Please design the floor of a small classroom robot, 200 a year. It closes a box from below and carries what is inside.

Datum: middle of its underside, x across, y rearward, z up, in mm. The walls' inner faces are at x = ±30 and y = ±65, their outer faces 3 further out. Notches in their lower edges reach z = 3: in the side walls at y = ±6, ±18, ±30, ±42 (6.2 wide) and ±55.25 (8.7); in the end walls at x = ±6 (6.2) and ±19.5 (9.2).

Standoffs with M3 threads stand at (−26.5, −55), (24.5, 59.5), (±16.5, −45.5) and (0, −4.5). A ball caster hangs from M3 screws at (±15, 54) and pushes up with 53 N at worst. Straps 3.6 × 1.2 pass through at x = ±23.5, their inner faces at y = −31.4 and 11.6.

Either drive can press down with 50 N, through a pad 12 × 30 at (±13, −9.9). Pupils assemble it by hand, indoors.

Everything here is a flat outline with holes, and 200 a year pays for no tool, so I laser-cut it from plywood. The notches are 3 mm high, and a 3 mm sheet fills them flush. The tabs are 0.2 mm narrower than their notches: pupils can push them in by hand, and glue fills the rest.

The caster sets the strength. If only a 40 mm wide strip carries its 53 N across the 60 mm between the side walls, that is 795 N mm on 60 mm³, or 13 N/mm². Three-ply birch bears that only along its face grain, which must therefore run from side to side.

The strap slots are 5 × 3 mm. Their inner edges lie on the straps' inner faces, so the pull goes straight down, and the spare room lies outward for threading. All screw holes are 3.4 mm. The five under the standoffs are countersunk from below to 6.72 mm after cutting, which leaves 1.3 mm of straight hole under each standoff.

The part in FreeCAD (millimetres):

```python
"""Floor."""

import FreeCAD as App
import Part
from FreeCAD import Vector

SHEET = 3
BOX_W = 66
BOX_L = 136
FINGER = 6
END_FINGER_W = 9  # the two fingers at each end of an edge, across the box
END_FINGER_L = 8.5  # the same, along the box
TIE_SLOT = (5, 3)
TIE_SLOT_PITCH = 46
LID_POSTS = [(-26.5, 13), (24.5, 127.5)]  # the lid is screwed to two standoffs, at opposite corners
M3_CLEAR = 3.4
AXLE_Y = 48
CASTER_Y = 122
CASTER_BOLT_PITCH = 30
SERVO_L = 40.4
SERVO_AXIS = 10.1  # from the nearer end of the case
TIE_X = 23.5
POWER_Y = 43
POWER_HOLES = [(-16.5, -20.5), (16.5, -20.5), (0, 20.5)]
SUNK_HEAD_D = 6.72
SERVO_MID = SERVO_AXIS - SERVO_L / 2
SERVO_Y = AXLE_Y - SERVO_MID
POWER_POSTS = [(x, POWER_Y + y) for x, y in POWER_HOLES]


def tabs(length, end):
    """Middle and width of each tab along an edge: a long one near each end, and short ones between."""
    count = round((length - 4 * end) / FINGER) // 2
    outer = length / 2 - 1.5 * end
    return [(-outer, end), *[((2 * k - count + 1) * FINGER, FINGER) for k in range(count)], (outer, end)]


TABS_W = tabs(BOX_W, END_FINGER_W)
TABS_L = tabs(BOX_L, END_FINGER_L)


def deck_outline():
    x, y = BOX_W / 2, BOX_L / 2
    inner_x, inner_y = x - SHEET, y - SHEET

    # one short edge and one long edge; the other two are the same, turned half round
    half = [(-inner_x, -inner_y)]
    for middle, width in TABS_W:
        start, end = middle - width / 2, middle + width / 2
        half += [(start, -inner_y), (start, -y), (end, -y), (end, -inner_y)]
    half.append((inner_x, -inner_y))
    for middle, width in TABS_L:
        start, end = middle - width / 2, middle + width / 2
        half += [(inner_x, start), (x, start), (x, end), (inner_x, end)]

    points = [Vector(px, py, 0) for px, py in half]
    points += [Vector(-px, -py, 0) for px, py in half]
    return Part.Face(Part.makePolygon(points + points[:1]))


outline = deck_outline()
floor = outline.extrude(Vector(0, 0, SHEET))

cutters = []
slot_w, slot_l = TIE_SLOT
for x in (-TIE_X, TIE_X):
    for y in (-TIE_SLOT_PITCH / 2, TIE_SLOT_PITCH / 2):
        corner = Vector(x - slot_w / 2, SERVO_Y - BOX_L / 2 + y - slot_l / 2, 0)
        cutters.append(Part.makeBox(slot_w, slot_l, SHEET, corner))

for x in (-CASTER_BOLT_PITCH / 2, CASTER_BOLT_PITCH / 2):
    cutters.append(Part.makeCylinder(M3_CLEAR / 2, SHEET, Vector(x, CASTER_Y - BOX_L / 2, 0)))

for x, y in LID_POSTS + POWER_POSTS:
    base = Vector(x, y - BOX_L / 2, 0)
    cutters.append(Part.makeCylinder(M3_CLEAR / 2, SHEET, base))
    # 90 degree countersink, open at the underside
    cutters.append(Part.makeCone(SUNK_HEAD_D / 2, 0, SUNK_HEAD_D / 2, base))

for cutter in cutters:
    floor = floor.cut(cutter)

result = floor.removeSplitter()
Part.show(result)
```
